A winding spindle turns at up to 10 rev/s in two 35 × 72 × 17 mm ball bearings, and this part holds them; 120 are made a year. Heights are from the table's top face. It drops from above into a 92.6 mm hole and is held by six evenly spaced M6 screws on a 58 mm radius, one of them straight toward the belt's motor (+X). The upper bearing's top lies at +14 mm and must fix the spindle's height. The lower bearing must be free to move 0.3 mm each way above a motor plate whose face is at -170 mm. Four M5 screws on a 41 mm radius, at 45° to the motor's line, carry that plate. A 45 mm spacer sleeve turns between the bearings. The drive belt pulls sideways with about 700 N at -201 mm.

The belt pulls below both bearings, so the lower one takes more than the belt's own force: 700 × 206.5 / 166.7 = 870 N. That is light for this bearing. Alignment matters more, so both seats are in one piece, turned and bored from C45 bar.

The body is 92 mm across and a 140 × 14 mm flange rests on the table. The upper seat is 71.995 mm, a light press, and 17 mm deep, so its shoulder sets the height. The lower seat is 72.015 mm and 17.6 mm deep. That extra 0.6 mm is the float, 0.3 mm each way.

Between them the bore is 62 mm, which leaves a 5 mm shoulder at each ring and clears the sleeve. The lower wall is 10 mm thick, so the M5 threads have 2.5 mm of metal on either side.

CAD program (build123d, mm):

```python
"""Spindle housing."""

import math
from functools import cache
from build123d import *

def polar(radius, angle, centre=(0, 0)):
    return (centre[0] + radius * math.cos(math.radians(angle)), centre[1] + radius * math.sin(math.radians(angle)))


def circle_of(radius, count, first=0, centre=(0, 0)):
    return [polar(radius, first + 360 * k / count, centre) for k in range(count)]


CLEAR = {3: 3.4, 4: 4.5, 5: 5.5, 6: 6.6, 8: 9}  # ISO 273, medium
PITCH = {3: 0.5, 4: 0.7, 5: 0.8, 6: 1, 8: 1.25, 12: 1.75}
SPINDLE_BEARING = (35, 72, 17)  # 6207
UPPER_SEAT, LOWER_SEAT = SPINDLE_BEARING[1] - 0.005, SPINDLE_BEARING[1] + 0.015  # K7 locates, H7 lets the lower bearing float
HOUSING_D, HOUSING_FLANGE_D, HOUSING_TOP, HOUSING_END = 92, 140, 14, -170
HOUSING_SCREWS, HOUSING_END_SCREWS = circle_of(58, 6), circle_of(41, 4, 45)
FLOAT = 0.3  # each way, between the housing's shoulder and the motor plate
UPPER_BEARING_Z, LOWER_BEARING_Z = HOUSING_TOP - SPINDLE_BEARING[2], HOUSING_END + FLOAT
AXES = {"X": Vector(1, 0, 0), "Y": Vector(0, 1, 0), "Z": Vector(0, 0, 1)}
CUT = Mode.SUBTRACT


def spot(point, axis, level):
    u, v = point
    return Vector({"X": (level, u, v), "Y": (u, level, v), "Z": (u, v, level)}[axis])


def across(axis, level):
    return {"X": Plane.YZ.offset(level), "Y": Plane.XZ.offset(-level), "Z": Plane.XY.offset(level)}[axis]


def way_of(way):
    return AXES[way[1]] * (1 if way[0] == "+" else -1) if isinstance(way, str) else Vector(way)


def seats(points, way, level):
    """Places on a face, each with its z along the way."""
    return [Plane(spot(p, way[1], level), z_dir=way_of(way)).location for p in points]


def pull(sketch, axis, start, end, mode):
    extrude(sketch.sketch, amount=abs(end - start), dir=AXES[axis] * math.copysign(1, end - start), mode=mode)


def rounds(d, points, axis, start, end, mode=Mode.ADD):
    with BuildSketch(across(axis, start)) as sketch:
        with Locations(*points):
            Circle(d / 2)
    pull(sketch, axis, start, end, mode)


def holes(d, points, axis, start, end):
    rounds(d, points, axis, start, end, CUT)


def turned(profile, places=(Pos(),), mode=Mode.ADD):
    """A profile of (diameter, z), revolved about the z of each place."""
    with BuildPart() as shape:
        with BuildSketch(Plane.XZ):
            Polygon(*((d / 2, z) for d, z in profile), align=None)
        revolve(axis=Axis.Z)
    add([place * shape.part for place in places], mode=mode)


def blind(d, places, depth):
    """Blind tapped holes: the thread, three pitches more of the tap drill, and its point."""
    core, drilled = d - PITCH[d], depth + 3 * PITCH[d]
    turned([(0, 0), (d, 0), (d, -depth), (core, -depth), (core, -drilled), (0, -drilled - 0.3 * core)], places, CUT)


@cache
def make_spindle_housing():
    way, shoulder = 62, LOWER_BEARING_Z + SPINDLE_BEARING[2] + FLOAT
    with BuildPart() as piece:
        turned([(UPPER_SEAT + 1, HOUSING_TOP), (HOUSING_FLANGE_D - 2, HOUSING_TOP), (HOUSING_FLANGE_D, HOUSING_TOP - 1), (HOUSING_FLANGE_D, 0), (HOUSING_D, 0), (HOUSING_D, HOUSING_END + 1),
                (HOUSING_D - 2, HOUSING_END), (LOWER_SEAT + 1, HOUSING_END), (LOWER_SEAT, HOUSING_END + 0.5), (LOWER_SEAT, shoulder), (way, shoulder), (way, UPPER_BEARING_Z),
                (UPPER_SEAT, UPPER_BEARING_Z), (UPPER_SEAT, HOUSING_TOP - 0.5)])
        holes(CLEAR[6], HOUSING_SCREWS, "Z", 0, HOUSING_TOP)
        blind(5, seats(HOUSING_END_SCREWS, "-Z", HOUSING_END), 10)
    return piece.part


result = make_spindle_housing()
```
